A servo motor drives a robot's tool axis through a gear of module 2 with 30 teeth, whose axis lies 60 mm from the motor's. Measured from the motor's mounting face, the mating teeth run from 29 to 45 mm. The motor shaft is 24 mm thick, starts at a shoulder at 11 mm and ends at 40 mm, with an 8 mm key and an M8 thread in its end. The wanted pinion must come and go with the motor through an 80 mm opening. It passes about 10 N·m at peak, both ways, and turns at up to 3,540 rpm in grease. Quantity: 2,000 a year.

With 60 mm between axes and an equal partner, the pinion has 30 teeth and measures 64 mm over the tips, so it passes the opening with 8 mm to spare all round.

Its teeth run from 27 to 47 mm, 2 mm past the mate at each end, so small errors in depth cost no contact. Behind them a 42 mm hub reaches back to the motor's shoulder. That is less than the 55 mm root circle, so the hob runs out freely.

The shaft sits in a blind socket. A 5 mm web at its end takes an M8 screw that draws the pinion onto the shoulder. Since the keyway can't be broached through, it is slotted, and a 33 mm groove at the bottom gives the tool its run-out. The steel is 16MnCr5, case-hardened, with the socket ground afterwards. At 11 m/s the flanks want grinding as well.

The part in FreeCAD (millimetres):

```python
"""J6 pinion."""

import math

import FreeCAD as App
import Part
from FreeCAD import Vector

CLEAR = {3: 3.4, 4: 4.5, 5: 5.5, 6: 6.6, 8: 9, 10: 11, 12: 13.5, 16: 17.5, 20: 22}  # ISO 273, medium
KEYS = {4: (4, 2.5), 5: (5, 3), 6: (6, 3.5), 8: (7, 4), 10: (8, 5)}  # DIN 6885, by width: height, depth in the shaft
LEAD = 0.5
BACKLASH = 0.08
module, teeth, start, end = 2, 30, 27, 47  # start and end of the teeth along the axis
shaft, shoulder, tip, key = 24, 11, 40, 8  # of the wrist motor

Z = Vector(0, 0, 1)


def spaced(count, first=0):
    return [first + 360 * k / count for k in range(count)]


def polar(r, angle):
    return Vector(r * math.cos(math.radians(angle)), r * math.sin(math.radians(angle)), 0)


def stepped(outside, bore):
    """The half section of a turned piece from rows of (diameter, from, to); outer corners get a lead-in."""
    corners = [Vector(d / 2, 0, z) for d, *ends in outside for z in ends]
    corners += [Vector(d / 2, 0, z) for d, *ends in bore for z in ends][::-1]
    profile = []
    for before, corner, after in zip(corners[-1:] + corners, corners, corners[1:] + corners[:1]):
        back, on = before - corner, after - corner
        if back.cross(on).y > 0 and min(back.Length, on.Length) > 4 * LEAD:
            profile += [corner + way * (LEAD / way.Length) for way in (back, on)]
        else:
            profile.append(corner)
    return profile


def turned(profile):
    """Revolves a half section about z."""
    face = Part.Face(Part.makePolygon(profile + profile[:1]))
    return face.revolve(Vector(0, 0, 0), Z, 360)


def keyway_reach(d, width):
    return d / 2 + KEYS[width][0] - KEYS[width][1] + 0.3


def keyway(d, width, z0, z1):
    return Part.makeBox(keyway_reach(d, width), width, z1 - z0, Vector(0, -width / 2, z0))


def flank(module, teeth, count):
    """Radius and half angle of an involute tooth of 20 degrees, from root to tip."""
    pitch_r = module * teeth / 2
    base_r = pitch_r * math.cos(math.radians(20))

    def involute(r):
        pressure = math.acos(min(1, base_r / r))
        return math.tan(pressure) - pressure

    radii = [pitch_r + module * (2.25 * k / (count - 1) - 1.25) for k in range(count)]
    return [(r, math.degrees((math.pi * module / 2 - BACKLASH) / (2 * pitch_r) + involute(pitch_r) - involute(r))) for r in radii]


def spline(points):
    curve = Part.BSplineCurve()
    curve.interpolate(points)
    return curve.toShape()


def spur_teeth(blank):
    """Cuts the gaps into a blank; a tooth lies on +x. At up to 11 m/s the hardened flanks need grinding to ISO 1328 grade 6, at a gear maker's:
    the shop that makes the rest has no gear grinder."""
    side = [polar(r, 180 / teeth - half) for r, half in flank(module, teeth, 5)]
    other = [Vector(p.x, -p.y, 0) for p in side]
    outer = Part.makePolygon([side[-1], side[-1] + Vector(1, 0, 0), other[-1] + Vector(1, 0, 0), other[-1]])
    root = Part.LineSegment(other[0], side[0]).toShape()
    wire = Part.Wire([spline(side)] + outer.Edges + [spline(other), root])
    gap = Part.Face(wire).extrude(Vector(0, 0, end - start))
    gap.translate(Vector(0, 0, start))
    return blank.cut([gap.rotated(Vector(0, 0, 0), Z, angle) for angle in spaced(teeth, 180 / teeth)])


def tip_d():
    return module * (teeth + 2)


def pinion_profile():
    """A socket for the motor's shaft, the teeth, and a hole for the draw screw."""
    return stepped(
        [(shaft + 18, shoulder, start), (tip_d(), start, end)],
        [(shaft, shoulder, tip + 2), (CLEAR[8], tip + 2, end)],
    )


def keyway_relief():
    """The slotting tool runs out into this groove at the bottom of the socket."""
    return Part.makeCylinder((shaft + 9) / 2, 5, Vector(0, 0, tip - 3))


piece = turned(pinion_profile())
piece = piece.cut(keyway_relief())
piece = spur_teeth(piece)
piece = piece.cut(keyway(shaft, key, shoulder, tip))

result = piece.removeSplitter()
Part.show(result)
```
